The rotor of a 3.7 kW servo motor needs a body that carries its magnets and closes their steady flux of 2.6 mWb a pole; 2,000 are needed a year. It sits on a shaft seat of 48.05 mm, fills the 90 mm between two end rings, and carries eight poles 45 degrees apart, each of three magnets in line, 32.8 mm wide, 29.9 mm long and 6.5 mm high, with flat backs and with crowns at a radius of 61.5 mm from the shaft's axis. It passes 62 N m at peak to the shaft, turns at up to 2500 rpm in dry, hot air, and should add as little inertia as it can.

The flux is steady, so the core can be solid mild steel S235 and needs no laminations. It is turned from thick tube and then indexed round for milling.

The bore is 48 mm, a shrink fit of 0.05. Counting only the ring inside the holes, that presses with about 34 MPa and carries 1.57 × 48² × 90 × 0.12 × 34 = 1,300 N m, far above 62.

Crowns at 61.5 mm and magnets 6.5 mm high put the flats 55 mm from the axis. Each pocket is 32.9 mm wide, which leaves 0.1 mm of play, and the 118 mm outside gives it side walls 1.7 mm high that locate the magnets.

Eight 20 mm holes on a 78 mm circle take out 1.8 kg. They lie under the pole centres, where the flux parts to either side, and leave 6 mm of steel beneath the flats. Eight indexed pockets make this a slow part to mill.

The part in FreeCAD (millimetres):

```python
"""Rotor core."""

import math
import FreeCAD as App
import Part
from FreeCAD import Vector

LEAD_IN = 0.5
CORE_BORE = 48
SHEET = 0.5
SHEETS = 180
STACK = SHEET * SHEETS
CORE_D, CORE_HOLE, CORE_HOLE_PCD, POLES = 118, 20, 78, 8
MAGNET_SEAT = 55
MAGNET_WIDTH = 32.8
MAGNET_PLAY = 0.1


def polar(radius, angle):
    return radius * math.cos(math.radians(angle)), radius * math.sin(math.radians(angle))


def bolt_circle(pcd, count, angle=0):
    return [polar(pcd / 2, angle + 360 * k / count) for k in range(count)]


CORE_HOLES = bolt_circle(CORE_HOLE_PCD, POLES)


def half_section(points):
    """The half section of a round piece, through points (radius, z)."""
    corners = [Vector(r, 0, z) for r, z in points]
    return Part.Face(Part.makePolygon(corners + corners[:1]))


def plain_ring(outside, bore, length, edge=LEAD_IN):
    """The half section of a ring with chamfered edges."""
    outer, inner = outside / 2, bore / 2
    return [
        (outer - edge, 0), (outer, edge),
        (outer, length - edge), (outer - edge, length),
        (inner + edge, length), (inner, length - edge),
        (inner, edge), (inner + edge, 0),
    ]


CORE_SECTION = plain_ring(CORE_D, CORE_BORE, STACK)

core = half_section(CORE_SECTION).revolve(Vector(0, 0, 0), Vector(0, 0, 1), 360)

holes = [Part.makeCylinder(CORE_HOLE / 2, STACK + 2, Vector(x, y, -1)) for x, y in CORE_HOLES]

seat_width = MAGNET_WIDTH + MAGNET_PLAY
seat = Part.makeBox(CORE_D / 2, seat_width, STACK + 2, Vector(MAGNET_SEAT, -seat_width / 2, -1))
seats = [seat.rotated(Vector(0, 0, 0), Vector(0, 0, 1), 360 * k / POLES) for k in range(POLES)]

result = core.cut(holes + seats)
Part.show(result)
```
